The last axis of a robot has a small servo motor and a strain-wave reducer in line, and one ring must join both to the wrist and keep the reducer's grease out of the motor. With the wrist's front face as datum (78 mm across, a 60 mm bore 3 mm deep, eight M4 threads on a 70 mm circle), the motor's face sits 2 mm inside, with a 30 mm pilot and four M3 screws on a 46 mm circle, each at an angle midway between two of the M4 threads. The reducer's rear face must stand 8 mm in front, where it has a 54 mm recess 2.3 mm deep; its 18 mm input hub turns at 2,800 rpm between 3 and 11 mm. The stack carries 34 N m of twist and 57 N m of bending at peak. Yearly need: 400.

Motor and reducer share one shaft line without a coupling, so what counts is that every seat is concentric. I turn the reducer's spigot and both bores in one holding, from 6061, which is ample for a ring clamped between two faces.

A spigot of 59.96 mm, 2 mm long, enters the wrist. The disc is 78 mm across and 8 mm thick, flush with its neighbours, and a second spigot of 53.96 mm centres the reducer. Eight holes let the reducer's M4 screws pass into the wrist, so one set clamps the whole stack.

The 30 mm bore centres the motor. In front of it is a 32 mm seat for a lip seal 7 mm wide, which runs on the input hub. The M3 holes are blind and end 3 mm short of the grease side, so nothing creeps along them. An O-ring groove in the front face, just outside the spigot, closes the joint with the reducer.

The part in CadQuery (millimetres):

```python
"""J6 motor flange. X runs forward along the shaft line, and the wrist's front face is at x = 57."""

import math
import cadquery as cq

PITCH = {3: 0.5}
CLEAR = {4: 4.5}

PLAY = 0.04
LEAD_IN = 0.5
CORD = 2
FACE_GROOVE = (2.5, 1.6)
SMALL_FLANGE = 5
SMALL_PILOT = 30
SMALL_CIRCLE = 46
SMALL_SCREW = (3, 10)
UNIT_RING = 61
WRIST_END = 57
J6_D = 78
J6_MOTOR_X = 55
J6_SPIGOT = 60
J6_SEAT = 65
J6_PILOT = 54
J6_SEAL = (18, 32, 7)
J6_CASE_SCREW = 4
J6_CASE_CIRCLE = 70


def turned(profile):
    """Revolves a profile of (radius, level) about the shaft line."""
    return cq.Workplane("XY").polyline([(x, r) for r, x in profile]).close().revolve(360, (0, 0, 0), (1, 0, 0))


def j6_motor_flange():
    front = J6_SEAT + 2
    spigot, rim, pilot = (J6_SPIGOT - PLAY) / 2, J6_D / 2, (J6_PILOT - PLAY) / 2
    outside = [
        (spigot - LEAD_IN, J6_MOTOR_X),
        (spigot, J6_MOTOR_X + LEAD_IN),
        (spigot, WRIST_END),
        (rim - LEAD_IN, WRIST_END),
        (rim, WRIST_END + LEAD_IN),
        (rim, J6_SEAT - LEAD_IN),
        (rim - LEAD_IN, J6_SEAT),
        (pilot, J6_SEAT),
        (pilot, front - LEAD_IN),
        (pilot - LEAD_IN, front),
    ]
    bore, seal, floor, edge = SMALL_PILOT / 2, J6_SEAL[1] / 2, front - J6_SEAL[2], 0.4
    hollow = [
        (bore + edge, J6_MOTOR_X),
        (bore, J6_MOTOR_X + edge),
        (bore, floor - edge),
        (bore + edge, floor),
        (seal, floor),
        (seal, front - edge),
        (seal + edge, front),
    ]
    return turned(outside + hollow[::-1])


def face_groove(d, face):
    """The groove of an O-ring that is d across, in a face that looks forward."""
    inner, outer, floor = (d - CORD - FACE_GROOVE[0]) / 2, (d - CORD + FACE_GROOVE[0]) / 2, face - FACE_GROOVE[1]
    return turned([(inner, face), (outer, face), (outer, floor), (inner, floor)])


def tapped_hole(d, depth):
    """A blind thread is drilled three pitches deeper, and ends in the drill's point."""
    r, core, end = d / 2, (d - PITCH[d]) / 2, depth + 3 * PITCH[d]
    tip = end + core * math.tan(math.radians(20))
    return (
        cq.Workplane("XZ")
        .polyline([(0, 0), (r, 0), (r, depth), (core, depth), (core, end), (0, tip)])
        .close()
        .revolve(360, (0, 0, 0), (0, 1, 0))
        .val()
    )


case_holes = (
    cq.Workplane("YZ", origin=(WRIST_END, 0, 0))
    .polarArray(J6_CASE_CIRCLE / 2, 22.5, 360, 8)
    .circle(CLEAR[J6_CASE_SCREW] / 2)
    .extrude(J6_SEAT - WRIST_END)
)

size, length = SMALL_SCREW
thread = tapped_hole(size, length - SMALL_FLANGE + max(2, 1.6 * PITCH[size]))
motor_holes = (
    cq.Workplane("YZ", origin=(J6_MOTOR_X, 0, 0))
    .polarArray(SMALL_CIRCLE / 2, 45, 360, 4)
    .eachpoint(lambda loc: thread.moved(loc), True)
)

result = j6_motor_flange().cut(case_holes).cut(motor_holes).cut(face_groove(UNIT_RING, J6_SEAT))
```
